Two pistons in a 30 mm bore push a rack that turns a pinion. Please design the rack. The datum is its mid-length on the bore's axis.

- The pinion's axis crosses the bore's axis: 16 teeth, module 0.8, 20°, profile shift 0.1, tip radius 7.28. The rack runs below it and travels 10.4 mm each way.
- Pistons seat at X = ±22 on 11 mm pads centred on the bore's axis. Each has a 7 mm recess, 2.8 deep with a 0.5 mm chamfer at its mouth, and an M4 screw that reaches 3.3 mm past the seat.
- A slider, 43 long and 10 wide, lies flat against the underside, 12.68 below the axis. Two 2 mm pins at X = ±10 hold it and go 3.4 mm into the rack.
- A stop lug swings past 5.5 mm to one side of the mid-plane.

Either piston pushes with up to 707 N. Everything is greased. We build 5,000 actuators a year, with one rack each.

The push arrives on the bore's axis and the teeth sit well below it, so the rack becomes a shallow U. Its posts are 3.5 mm thick and rise 4.8 mm above the axis to back the piston pads. At full push a post bends at 707 × 5.7/(10 × 3.5²/6) = 197 MPa, eased by R2 inner corners. At the end of travel the post still clears the pinion by 0.8 mm.

I mill it from C45 flat bar, broach the teeth and induction harden them. A width of 10 mm leaves 0.5 mm beside the stop lug. Thirteen gaps cover the travel, with roots rounded to R0.3 to lower the stress there.

A spigot on each post, 6.97 mm across and 2.5 long, centres the piston and lengthens the M4 thread to 6 mm. With a gap in the middle, the rack fits either way round.

CAD program (build123d, mm):

```python
"""Rack. The same either way round, with a gap in the middle. The origin is at mid-length on the teeth's datum line, 6.48 below the bore's axis."""

from math import pi, radians, tan
from build123d import *

TAP_DRILL = {3: 2.5, 4: 3.3, 5: 4.2}
DRILL_POINT = 140
MOUTH = 0.2  # chamfer outside a thread's major diameter
LEAD_IN = 0.3
MODULE, TEETH, SHIFT, PRESSURE_ANGLE = 0.8, 16, 0.1, 20
BACKLASH = 0.04  # on each of pinion and rack
TOOTH_LEAD = 0.5  # chamfer on the teeth's ends, which slide into mesh
ROLL_R = MODULE * TEETH / 2
TOOTH_PITCH = pi * MODULE
RACK_LENGTH, RACK_WIDTH, RACK_HEIGHT = 44, 10, 7
POST_THICK, POST_HEIGHT, POST_FILLET = 3.5, 17.5, 2  # the rack's ends stand up to the bore's axis, where the pistons push; lower down, a screw would break into the groove for the piston's seal
REGISTER_D, REGISTER_LENGTH, REGISTER_ROOT, REGISTER_PLAY = 7, 2.5, 0.5, 0.03  # a spigot on each post centres its piston
RACK_GAPS, ROOT_FILLET = 13, 0.3  # roots rounded to ISO 53
RACK_DROP = ROLL_R + SHIFT * MODULE
RACK_BACK = MODULE - RACK_HEIGHT
RACK_TAP_DEPTH = REGISTER_LENGTH + POST_THICK + 2
PIN_D = 2
PIN_SPACING = 20
PIN_DEPTH = 3.4


def half_section(*points):
    """A closed outline of (radius, z) points, to be revolved about Z."""
    with BuildSketch(Plane.XZ) as sketch:
        Polygon(*points, align=None)
    return sketch.sketch


def drilled(d, depth, mouth=None):
    """The room of a drilled hole that runs from z = 0 down, with the drill's point and a chamfered mouth."""
    r, edge = d / 2, (mouth or d) / 2
    top = [(edge, 1), (edge, 0), (r, r - edge)] if mouth else [(r, 1)]
    with BuildPart() as hole:
        revolve(half_section((0, 1), *top, (r, -depth), (0, -depth - r / tan(radians(DRILL_POINT / 2)))), Axis.Z)
    return hole.part


def tapped(size, thread, depth):
    """The room of a tapped hole: the thread at its major diameter, and the tap drill's hole beyond it."""
    r, core = size / 2, TAP_DRILL[size] / 2
    with BuildPart() as hole:
        revolve(half_section((0, 1), (r + MOUTH, 1), (r + MOUTH, 0), (r, -MOUTH), (r, -thread), (core, -thread), (core, -depth),
                             (0, -depth - core / tan(radians(DRILL_POINT / 2)))), Axis.Z)
    return hole.part


def rack_gap():
    """The section of one gap between the rack's teeth."""
    slope, gap = tan(radians(PRESSURE_ANGLE)), TOOTH_PITCH / 4 + BACKLASH / 2
    top, root = MODULE, -1.25 * MODULE
    with BuildSketch() as section:
        Polygon((-gap - top * slope, top), (-gap - root * slope, root), (gap + root * slope, root), (gap + top * slope, top), align=None)
        fillet(section.vertices().group_by(Axis.Y)[0], ROOT_FILLET)
    return section.sketch


r, side = (REGISTER_D - REGISTER_PLAY) / 2, RACK_WIDTH / 2
ends = [Plane((s * RACK_LENGTH / 2, 0, RACK_DROP), z_dir=(s, 0, 0)) for s in (-1, 1)]
with BuildPart() as spigot:
    Cylinder(r, REGISTER_LENGTH, align=(Align.CENTER, Align.CENTER, Align.MIN))
    chamfer(spigot.edges().sort_by(Axis.Z)[-1], LEAD_IN)
with BuildPart() as rack:
    with BuildSketch(Plane.XZ):
        with Locations((0, RACK_BACK)):
            Rectangle(RACK_LENGTH, POST_HEIGHT, align=(Align.CENTER, Align.MIN))
        with Locations((0, MODULE)):
            RectangleRounded(RACK_LENGTH - 2 * POST_THICK, POST_HEIGHT, POST_FILLET, align=(Align.CENTER, Align.MIN), mode=Mode.SUBTRACT)
        with GridLocations(TOOTH_PITCH, 0, RACK_GAPS, 1):
            add(rack_gap(), mode=Mode.SUBTRACT)
    extrude(amount=side, both=True)
    with BuildSketch(Plane.YZ):
        Polygon((side - TOOTH_LEAD, MODULE), (side, MODULE - TOOTH_LEAD), (side, MODULE), align=None)
        mirror(about=Plane.YZ)
    extrude(amount=(RACK_GAPS - 1) * TOOTH_PITCH / 2, both=True, mode=Mode.SUBTRACT)
    with Locations(*ends):
        add(spigot.part)
    fillet([face.inner_wires()[0].edge() for face in rack.faces().filter_by(Plane.YZ) if face.inner_wires()], REGISTER_ROOT)
    with Locations(*[end.offset(REGISTER_LENGTH) for end in ends]):
        add(tapped(4, RACK_TAP_DEPTH, RACK_TAP_DEPTH + 1), mode=Mode.SUBTRACT)
    with Locations(*[Plane((s * PIN_SPACING / 2, 0, RACK_BACK), z_dir=(0, 0, -1)) for s in (-1, 1)]):
        add(drilled(PIN_D, PIN_DEPTH, PIN_D + 2 * MOUTH), mode=Mode.SUBTRACT)

result = rack.part
```
